- Gives a spindle rotor a plane at each end of its core where imbalance can be corrected after assembly, to G2.5 at 12,000 rpm.
- Shaft seat: 16.04 mm, ground, reaching 10.5 mm beyond the core. At one end a 19 mm shoulder follows, so there the part fills the space between shoulder and core.
- Against the core lies a copper ring of 20.5 mm bore and 29.3 mm outside, 3 mm thick, which must not be loaded.
- A fixed ring with a 29.8 mm bore has to pass over the rotor.
- Corrections are made in small steps, with the bearings already in place, so no chips.
- Two per spindle, 4,000 a year.

Chips near fitted bearings rule out drilling metal away, so weight is added. Eight radial M3 holes take short set screws. One of 5 mm weighs about 0.2 g and sits about 10.5 mm from the axis, so it corrects some 2 g mm. At 12,000 rpm it pulls outwards with only 3 N, which thread locker holds. It ends 1 mm below the rim, so nothing sticks out.

The ring is turned from C45. Its bore is reamed to 16 H7 and shrunk on the seat, 0.01 to 0.04 mm tight, without a key.

A 19.5 mm hub, 4.5 mm long, reaches through the copper ring to the core and leaves 1.5 mm free in front of the copper. The disc behind it is 28 mm across and 6 mm thick, which leaves 1.5 mm of steel on each side of the holes.

The model, in FreeCAD:

```python
"""Balance ring."""

import math

import FreeCAD as App
import Part
from FreeCAD import Vector

ROTOR_BORE = 16
BALANCE_D = 28
BALANCE_L = 10.5
BALANCE_HUB = 19.5
BALANCE_HUB_L = 4.5
BALANCE_HOLES = 8


def section(points):
    """Half the section of a round piece, from (diameter, z)."""
    corners = [Vector(d / 2, 0, z) for d, z in points]
    return Part.Face(Part.makePolygon(corners + corners[:1]))


BALANCE_BORE, WEIGHT_AT = ROTOR_BORE, (BALANCE_HUB_L + BALANCE_L) / 2  # reamed H7 for the rotor's s6 seat
BALANCE_OUT = [(BALANCE_HUB, 0), (BALANCE_HUB, BALANCE_HUB_L), (BALANCE_D, BALANCE_HUB_L), (BALANCE_D, BALANCE_L)]

ring = section([(BALANCE_BORE, 0), *BALANCE_OUT, (BALANCE_BORE, BALANCE_L)]).revolve(
    Vector(0, 0, 0), Vector(0, 0, 1), 360
)

holes = []
for i in range(BALANCE_HOLES):
    angle = 2 * math.pi * i / BALANCE_HOLES
    outward = Vector(math.cos(angle), math.sin(angle), 0)
    start = outward * (ROTOR_BORE / 2 - 1) + Vector(0, 0, WEIGHT_AT)
    holes.append(Part.makeCylinder(1.5, (BALANCE_D - ROTOR_BORE) / 2 + 2, start, outward))

result = ring.cut(holes)
Part.show(result)
```
